A drone's motor sits on the upper half of a split clamp at the end of a 50 mm arm tube. Design the lower half, which closes the clamp and can carry a spray head.

Measured from the motor axis, x outward along the tube, z up from the tube's axis:
- The tube ends at x = -64. The upper half's joint face is at z = 0; its half tube starts at x = -134, and its hollow box runs from x = -68 to 78 and is 88 mm wide.
- Four M5 screws from below at x = -122 and -82, y = ±32, into the upper half.
- The spray head's cushion bears at z = -32, held by two M5 screws at x = 6, y = ±27. A 6.4 mm lead passes at x = 6, and a 12 mm hose near x = -32.
- The spray head weighs 0.5 kg; landings reach 3 g.
- Rotor thrust of 540 N acts upward on the upper half at x = 0.
- Half of them carry no spray head and must not hold water. With the drone on level ground, each clamp leans 9 degrees about the tube, some to one side and some to the other.
- 16,000 a year, exposed to farm chemicals.

Thrust tries to tip the upper half about the clamp's inner end. If the two screws at x = -82 resist alone, they pull this half against the tube with 540 x 134 / 52 = 1.4 kN. It therefore needs a stiff half tube with solid ears, while the box beyond can be thin.

At 16,000 a year, die-cast A380 makes both in one shot, powder coated. The box's walls are 2.6 mm with 2 degrees of draft, the ears are 11 mm deep, and seven ribs stand on each side of the box.

The joint face stops 1 mm short of the tube's axis, so that the screws squeeze the tube before the halves meet. Every hole lies along the die's draw and is cast. The M5 holes in the ears taper from about 6.5 to 5.5 mm, so nothing is drilled. An 18 mm hole passes the lead and a 34 x 20 mm slot the hose; without a spray head, both are drains. Alone they don't empty the box: it leans 9 degrees, and about 1 ml of water would stay along the low side wall, up to 1.3 mm deep, even with the spray head's M5 holes open. The floor therefore has two more cast holes, 6 mm across at x = 40, y = ±36, which reach the lowest line on either side.

The model, in FreeCAD:

```python
"""Mount cap. Drawn with its floor up; the rear pair carry the atomizers, and in the front pair the ports drain."""

import math
import FreeCAD as App
import Part
from FreeCAD import Vector

TUBE_D = 50
TUBE_END, MOUNT_NECK, MOUNT_NOSE, MOUNT_W = -64, -134, 78, 88
MOUNT_BOTTOM = -32
MOUNT_WALL = 2.6
MOUNT_SCREWS = [(x, y) for x in (-122, -82) for y in (-32, 32)]
MOUNT_EAR_H = 12
MOUNT_SLIT = 1
MOUNT_BACK = TUBE_END - 4
STALK_X = 6
STALK_SCREW = 27
HOSE_PORT_X = -32
DRAINS = [(40, y) for y in (-36, 36)]  # each reaches the lowest line when the box leans to its side
SIDES = (-1, 1)


def tan(degrees):
    return math.tan(math.radians(degrees))


def oblong(x0, x1, y0, y1, r, z):
    """A rectangular wire at height z; r rounds all its corners."""
    if not r:
        return Part.makePolygon([Vector(x0, y0, z), Vector(x1, y0, z), Vector(x1, y1, z), Vector(x0, y1, z), Vector(x0, y0, z)])
    corners = [(x1 - r, y0 + r, 270), (x1 - r, y1 - r, 0), (x0 + r, y1 - r, 90), (x0 + r, y0 + r, 180)]
    arcs = [Part.makeCircle(r, Vector(x, y, z), Vector(0, 0, 1), a, a + 90) for x, y, a in corners]
    edges = []
    for last, arc in zip([arcs[-1], *arcs[:-1]], arcs):
        edges += [Part.makeLine(last.valueAt(last.LastParameter), arc.valueAt(arc.FirstParameter)), arc]
    return Part.Wire(edges)


def centred(length, width, r=0, x=0, y=0):
    """The limits and corner radius of an oblong about (x, y)."""
    return x - length / 2, x + length / 2, y - width / 2, y + width / 2, r


def prism(sketch, z0, z1, draft=0, edge=0):
    """The oblong extruded from z0 to z1, narrowing by the draft; edge rounds its far end."""
    x0, x1, y0, y1, r = sketch
    inset = abs(z1 - z0) * tan(draft)
    near = oblong(x0, x1, y0, y1, r, z0)
    far = oblong(x0 + inset, x1 - inset, y0 + inset, y1 - inset, r - inset if r else 0, z1)
    solid = Part.makeLoft([near, far], True, True)
    if edge:
        solid = solid.makeFillet(edge, [e for e in solid.Edges if abs(e.CenterOfMass.z - z1) < 1e-3])
    return solid


def peg(d, z0, z1, x=0, y=0, draft=0):
    """A round boss or hole, d across at z0 and narrowing toward z1."""
    height = abs(z1 - z0)
    return Part.makeCone(d / 2, d / 2 - height * tan(draft), height, Vector(x, y, z0), Vector(0, 0, z1 - z0))


def rod(d, x, length):
    """A cylinder on the x axis from x on, drawn from its far end so that its seam lies below."""
    return Part.makeCylinder(d / 2, length, Vector(x + length, 0, 0), Vector(-1, 0, 0))


def mount_shell(height, roof, end_wall=MOUNT_WALL):
    """Half of the split clamp: a half tube with screw ears, and a finned box under the motor."""
    half, back, w = MOUNT_W / 2, MOUNT_BACK, MOUNT_WALL
    box = prism((back, MOUNT_NOSE, -half, half, 18), 0, height, 2, 5)
    tube = rod(TUBE_D + 7, MOUNT_NECK - 1, 80).common(prism((MOUNT_NECK, back + 8, -40, 40, 0), 0, 35, 2))
    ears = [prism(centred(12, 22, 5.5, x, y - math.copysign(5, y)), 0, MOUNT_EAR_H, 2) for x, y in MOUNT_SCREWS]
    fins = [prism(centred(4.4, MOUNT_W + 10, 2, x), 0, height - 7, 2) for x in range(-36, 37, 12)]
    shell = box.multiFuse([tube, *ears, *fins]).removeSplitter()
    shell = shell.cut(prism((back + end_wall, MOUNT_NOSE - w, w - half, half - w, 18 - w + (end_wall - w)), 0, height - roof, 2, 2.5))
    return shell.cut(rod(TUBE_D, MOUNT_NECK - 2, TUBE_END - MOUNT_NECK + 4))


floor = -MOUNT_BOTTOM
cap = mount_shell(floor, MOUNT_WALL)
# the halves stand apart, so that their screws squeeze the tube
cap = cap.cut(Part.makeBox(300, 200, MOUNT_SLIT + 1, Vector(-150, -100, -1)))

holes = [peg(6.6, 0, MOUNT_EAR_H, x, y, 2.6) for x, y in MOUNT_SCREWS]
holes += [peg(18, floor, floor - 3, STALK_X, draft=6), prism(centred(34, 20, 9, HOSE_PORT_X - 4), floor, floor - 3, 6)]
holes += [peg(6.1, floor, floor - 3, STALK_X, s * STALK_SCREW, 6) for s in SIDES]
holes += [peg(6, floor, floor - 3, x, y, 6) for x, y in DRAINS]
for hole in holes:
    cap = cap.cut(hole)

result = cap.removeSplitter()
Part.show(result)
```
